Job: close the underside of a quadcopter's hollow front arm and hold its motor end off the ground. One design must fit the left and the right arm, which are mirror images.

Datum: x along the beam's middle line from the hinge, z = 0 on the arm's top. The hinge's axis stands 5.3 mm beside this line, on opposite sides for the two hands.

1. The arm's open underside lies at z = −5. The beam is 9.6 mm wide at x = 35 and 11.8 at x = 59, with 1.15 mm walls. The root is wider: at least 9.7 mm each side at x = 6.2 and 8.0 at x = 30. The round motor pod is 21.2 mm across, centred at x = 67.6.
2. Bosses for 1.4 × 4 mm screws: (24, 0) and (53, 0), ending at z = −4.2; (71.2, ±6.2), ending at z = −5.
3. The body's hinge ear takes the space up to x = 5. From x = 8 to 16 the arm holds the hinge's spring and plunger in a channel that is open below; the cover keeps them in, whole and flat at z = −5.
4. Folded, another rotor lies under the beam: from x = 5 to 58, stay above z = −6.7.
5. The ground is at z = −37.
6. Hard landing: 5 N on this corner alone.
7. Yearly need: 200,000.

Making the cover symmetrical about the beam's middle line lets one mould serve both hands. It is ABS, injection moulded, with the leg in one piece, so there is no joint to break on landing.

The plate is 1.5 mm thick and ends at z = −6.5, just inside the limit set by the folded rotor. Under the pod, where that limit does not apply, it thickens to 2.2 mm. Two lips rise 1.2 mm into the beam, with about 0.15 mm a side at its narrow end, and guide the cover sideways there. At their other end the play is 0.6 mm a side, and nothing stops the cover lengthwise, so the lips alone don't line up the screw holes: an assembly nest must hold cover and arm flush round the pod and the beam until the screws are in. The screw heads sit in wells on 1.1 mm of material.

The leg tapers from 7.1 × 5.4 mm to a tip of about 2.5 × 2.6 mm at z = −37. At 5 N the tip sees about 1 MPa. The leg's upper 60% is hollow with 1 mm walls, because a solid root would sink and cool slowly.

The model, in CadQuery:

```python
"""Front undercover."""

import math
import cadquery as cq

FRONT_Z = 37
REACH, OFFSET = 67.6, 5.3  # the motor's axis from the pivot
ARM_DEPTH = 5
BEAM_ROOT = 9.6
BEAM_POD = 11.8
POD_D = 21.2
COVER_CORNER = 30
COVER_END = 34.6
ARM_SCREWS, ARM_BOSS_Z, POD_SCREWS, FLANGE_T = [(24, OFFSET), (53, OFFSET)], -4.2, [(3.6, 6.2), (3.6, -6.2)], 1.1
UNDER_T, BOWL_DEPTH, LEG_TOP, LEG_TIP = 1.5, 2.2, (1.4, 8.5, 2.7), (5.6, 8.1, 1.3)  # undercovers; a leg's span from the motor's axis and half its width
SMALL_CLEAR = 1.6
SMALL_WELL = 3.1


def slope(degrees):
    return math.tan(math.radians(degrees))


def rectangle(x0, y0, x1, y1):
    return [(x0, y0), (x1, y0), (x1, y1), (x0, y1)]


def inset(outline, by):
    """An anticlockwise outline moved inward."""
    points, moved = [cq.Vector(x, y, 0) for x, y in outline], []
    for k, p in enumerate(points):
        a, b = (p - points[k - 1]).normalized(), (points[(k + 1) % len(points)] - p).normalized()
        step = cq.Vector(-a.y - b.y, a.x + b.x, 0) * (by / (1 + a.dot(b)))
        moved.append((p.x + step.x, p.y + step.y))
    return moved


def ring(outline, z, corner=0):
    """The edges of an outline at one height, with its corners rounded from that far back."""
    points, arcs = [cq.Vector(x, y, z) for x, y in outline], []
    for k, p in enumerate(points):
        a, b = (p - points[k - 1]).normalized(), (points[(k + 1) % len(points)] - p).normalized()
        arcs.append((p - a * corner, p, p + b * corner))
    edges = []
    for (start, p, end), after in zip(arcs, arcs[1:] + arcs[:1]):
        if corner:
            edges.append(cq.Edge.makeBezier([start, p, end]))
        edges.append(cq.Edge.makeLine(end, after[0]))
    return edges


def skin(*levels, corner=0):
    """A faceted solid through levels (outline, height) of as many corners each; the first and the last are flat."""
    rings = [ring(outline, z, corner) for outline, z in levels]
    faces = [cq.Face.makeFromWires(cq.Wire.assembleEdges(r)) for r in (rings[0], rings[-1])]
    for lower, upper in zip(rings, rings[1:]):
        for a, b in zip(lower, upper):
            if a.geomType() == "LINE":
                corners = [a.startPoint(), a.endPoint(), b.endPoint(), b.startPoint()]
                faces.append(cq.Face.makeFromWires(cq.Wire.makePolygon(corners, close=True)))
            else:
                faces.append(cq.Face.makeRuledSurface(a, b))
    return cq.Solid.makeSolid(cq.Shell.makeShell(faces))


def peg(points, d, z0, z1, draft=0.5):
    """Bosses or core pins: d across at the tip z0, growing toward the root z1."""
    length = abs(z1 - z0)
    cone = cq.Solid.makeCone(d / 2, d / 2 + length * slope(draft), length, cq.Vector(0, 0, z0), cq.Vector(0, 0, z1 - z0))
    return cq.Workplane("XY").pushPoints(points).eachpoint(lambda loc: cone.moved(loc))


def leg(length, wall=0):
    """A leg under the pod, or the hollow in it."""
    top, share = -ARM_DEPTH - 1, 0.6 if wall else 1
    end = [a + (b - a) * share for a, b in zip((*LEG_TOP, top), (*LEG_TIP, -length))]
    levels = [
        (rectangle(REACH + x0 + wall, wall - y, REACH + x1 - wall, y - wall), z)
        for x0, x1, y, z in ((*LEG_TOP, top + wall), end)
    ]
    return cq.Workplane(obj=skin(*levels, corner=1.2 - 0.7 * wall))


length = FRONT_Z

top, bottom = -ARM_DEPTH, -ARM_DEPTH - UNDER_T
right = [(6.2, 9.7), (COVER_CORNER, 8), (COVER_END, 5.8), (COVER_END + 1.2, BEAM_ROOT / 2), (REACH - 9, BEAM_POD / 2), (REACH - 3, BEAM_POD / 2)]
outline = [(x, -y) for x, y in right] + right[::-1]
cover = cq.Workplane(obj=skin((inset(outline, 0.9), bottom), (inset(outline, 0.03), top - 0.5), (outline, top)))

bowl = (
    cq.Workplane("XZ", origin=(REACH, 0, 0))
    .polyline([
        (0, top - BOWL_DEPTH),
        (POD_D / 2 - 1.7, top - BOWL_DEPTH),
        (POD_D / 2 - 0.05, top - 0.7),
        (POD_D / 2 - 0.02, top),
        (0, top),
    ])
    .close()
    .revolve(360, (0, 0), (0, 1))
)
cover = cover.union(bowl).union(leg(length))

pod_screws = [(REACH + x, y) for x, y in POD_SCREWS]
cover = cover.cut(peg(pod_screws, SMALL_WELL, top - FLANGE_T, top - BOWL_DEPTH - 1))
cover = cover.cut(cq.Workplane("XY", origin=(0, 0, bottom)).pushPoints(pod_screws).circle(SMALL_CLEAR / 2).extrude(-bottom))
cover = cover.cut(leg(length, 1))

# lips that guide it sideways in the beam
lips = (
    cq.Workplane("XY", origin=(0, 0, top - 0.5))
    .pushPoints([((COVER_END + 2 + 46) / 2, y) for y in (-3.05, 3.05)])
    .rect(46 - COVER_END - 2, 1)
    .extrude(1.7)
)
cover = cover.union(lips)

arm_screws = [(x, 0) for x, _ in ARM_SCREWS]
cover = cover.union(peg(arm_screws, SMALL_WELL + 1.7, ARM_BOSS_Z, top - 0.5, 5))
cover = cover.cut(peg(arm_screws, SMALL_WELL, ARM_BOSS_Z - FLANGE_T, bottom - 1))
cover = cover.cut(cq.Workplane("XY", origin=(0, 0, bottom)).pushPoints(arm_screws).circle(SMALL_CLEAR / 2).extrude(-bottom))

result = cover
```
